A router's mains and control electronics need a base that their cover closes. 2,000 a year.

From the front right corner: x left, y back, z up from the table.
- Cover: a U, 215 × 430 mm, top at z 68, 1 mm walls left and right. Side screws at y 50, 215, 380, z 14.
- Underside at z 6, on glued feet.
- Supplies: centre (150, 133), M4 on 50 × 150; centre (159, 340), M3 on 77 × 117.
- Four drivers: x 48, y 95, 162, 229, 296; M3 studs 79 apart in x.
- Board: centre (61, 377), standoffs 82 × 92.
- Earth studs M4: (75, 12), (48, 60), (159, 250).
- Front: inlet 47.5 × 27.5 at x 38, z 37, screws 40 apart vertically.
- Back: six M16 sockets, x 66 to 201, z 53; USB 14 × 13 at x 56, z 21.
- Contents: about 2 kg, 230 V.

Mains inside calls for a housing that can be earthed and won't burn, so the tray is 1 mm sheet steel, DC01. At 2,000 a year with some forty openings, laser cutting and folding need no special tools.

The cover brings the sides and top, which leaves floor and end walls to the tray. The end walls rise to the cover's underside at z 67 and hold the inlet at the front, sockets and USB at the back.

Along each side a lip 16 mm high stiffens the floor and takes the cover's screws in three 2.2 mm pilot holes for tapping screws. The lips lie just inside the cover. They are folded first, then the end walls, and the corners are left open so the bends don't meet.

Floor holes are 3, 4 and 4.2 mm for pressed-in studs and standoffs, and clearance holes for the supplies' screws from below. The tray is powder-coated black, with the earth points masked to bare metal.

The model, in build123d:

```python
"""Box tray. Floor, both end walls, and two lips that the cover is screwed to.

x runs to the right here, so the brief's places, counted to the left, are negative."""

import math
from collections import namedtuple
from build123d import *

CLEAR = {3: 3.4, 4: 4.5, 5: 5.5}
BRACKET_T = 4
BRACKET_R = 5
BOX_W, BOX_L, BOX_H, BOX_T, BOX_R, BOX_FOOT, BOX_LIP = 215, 430, 62, 1, 1, 6, 16
BOX_TOP = BOX_FOOT + BOX_H
BOX_SCREWS = ((50, 14), (215, 14), (380, 14))
PANEL_HOLE = 16.2
TAPPING_PILOT = 2.2
STANDOFF_HOLE = 4.2
STUD_HOLE = 3
INLET_X, INLET_Z, INLET_W, INLET_H, INLET_SCREWS = -38, 37, 47.5, 27.5, 40  # cut-out of an IEC 60320 C14 inlet with switch and fuse
SOCKET_X, SOCKET_Z = [-201 + 27 * k for k in range(6)], 53  # GX16
Supply = namedtuple("Supply", "at wide long pitches thread screw_in terminals")
SUPPLY_48, SUPPLY_24 = Supply((-150, 133), 115, 215, (50, 150), 4, 4, 9), Supply((-159, 340), 97, 159, (77, 117), 3, 2, 7)
DRIVER_SCREWS = 79
DRIVER_X = -48
DRIVER_Y = (95, 162, 229, 296)
PCB_W, PCB_L, PCB_T, PCB_INSET, PCB_AT, PCB_STAND = 90, 100, 1.6, 4, (-61, 377), 8
USB_X, USB_Z, USB_W, USB_H = 5, BOX_FOOT + PCB_STAND + PCB_T + 5.5, 14, 13  # USB type B
EARTH_STUDS = ((-75, 12), (-48, 60), (-159, 250))
EARTH_STUD_HOLE = 4
X, Y, Z = Vector(1, 0, 0), Vector(0, 1, 0), Vector(0, 0, 1)


def at(origin, z=Z, x=None):
    """A place by its origin and the ways of its z and x axes."""
    return Location(Plane(origin, x_dir=x or (Y if abs(Vector(z).X) > 0.9 else X), z_dir=z))


def span(x0, x1, y0, y1):
    """A rectangle by its sides, as a sketch."""
    with BuildSketch() as sketch:
        with Locations(((x0 + x1) / 2, (y0 + y1) / 2)):
            Rectangle(abs(x1 - x0), abs(y1 - y0))
    return sketch.sketch


def outline(*points, plane=Plane.XY):
    """A closed outline as a sketch; a third number rounds that corner."""
    with BuildSketch(plane) as sketch:
        with BuildLine():
            Polyline(*[p[:2] for p in points], close=True)
        make_face()
        for p in points:
            if len(p) > 2:
                fillet(sketch.vertices().sort_by_distance((*p[:2], 0))[0], p[2])
    return sketch.sketch


def bent(a, b, t=BRACKET_T, r=BRACKET_R, plane=Plane.XY, corner=(0, 0)):
    """The section of a sheet bent square: legs a along x and b along y from its outer corner."""
    u, v, (x, y) = math.copysign(t, a), math.copysign(t, b), corner
    return outline((x, y, r + t), (x + a, y), (x + a, y + v), (x + u, y + v, r), (x + u, y + b), (x, y + b), plane=plane)


def around(centre, pitch_x, pitch_y):
    return [(centre[0] + x * pitch_x / 2, centre[1] + y * pitch_y / 2) for x in (-1, 1) for y in (-1, 1)]


DRIVER_HOLES = [(DRIVER_X + x * DRIVER_SCREWS / 2, y) for y in DRIVER_Y for x in (-1, 1)]
PCB_HOLES = around((0, 0), PCB_W - 2 * PCB_INSET, PCB_L - 2 * PCB_INSET)

left, right, bend = BOX_T - BOX_W, -BOX_T, BOX_T + BOX_R
inset = bend + 1
with BuildPart() as tray:
    extrude(Plane.XY.offset(BOX_FOOT) * span(left + inset, right - inset, inset, BOX_L - inset), BOX_T, dir=Z)
    for y, way in ((0, 1), (BOX_L, -1)):
        extrude(bent(way * (inset + 1), 8, BOX_T, BOX_R, Plane.YZ.offset(left + inset + 1), (y, BOX_FOOT)), right - left - 2 * inset - 2, dir=X)
        wall = outline((left + 0.2, BOX_FOOT + inset + 1), (right - 0.2, BOX_FOOT + inset + 1), (right - 0.2, BOX_TOP - BOX_T, 1.5), (left + 0.2, BOX_TOP - BOX_T, 1.5), plane=Plane.XZ.offset(-y))
        extrude(wall, BOX_T, dir=Y * way)
    for x, way in ((left, 1), (right, -1)):
        extrude(bent(way * (inset + 1), BOX_LIP, BOX_T, BOX_R, Plane.XZ.offset(-inset - 1), (x, BOX_FOOT)), BOX_L - 2 * inset - 2, dir=Y)
        with Locations(*[at((x, y, z), X * -way) for y, z in BOX_SCREWS]):
            Hole(TAPPING_PILOT / 2, BOX_T)
    with BuildSketch(Plane.XY.offset(BOX_FOOT)):
        for supply in (SUPPLY_48, SUPPLY_24):
            with Locations(*around(supply.at, *supply.pitches)):
                Circle(CLEAR[supply.thread] / 2)
        with Locations(*DRIVER_HOLES):
            Circle(STUD_HOLE / 2)
        with Locations(PCB_AT), Locations(*PCB_HOLES):
            Circle(STANDOFF_HOLE / 2)
        with Locations(*EARTH_STUDS):
            Circle(EARTH_STUD_HOLE / 2)
    extrude(amount=BOX_T, mode=Mode.SUBTRACT)
    with BuildSketch(Plane.XZ):
        with Locations((INLET_X, INLET_Z)):
            RectangleRounded(INLET_W, INLET_H, 1)
            with GridLocations(0, INLET_SCREWS, 1, 2):
                Circle(CLEAR[3] / 2)
    extrude(amount=-BOX_T, mode=Mode.SUBTRACT)
    with BuildSketch(Plane.XZ.offset(-BOX_L)):
        with Locations(*[(x, SOCKET_Z) for x in SOCKET_X]):
            Circle(PANEL_HOLE / 2)
        with Locations((PCB_AT[0] + USB_X, USB_Z)):
            RectangleRounded(USB_W, USB_H, 1)
    extrude(amount=BOX_T, mode=Mode.SUBTRACT)

result = tray.part
```
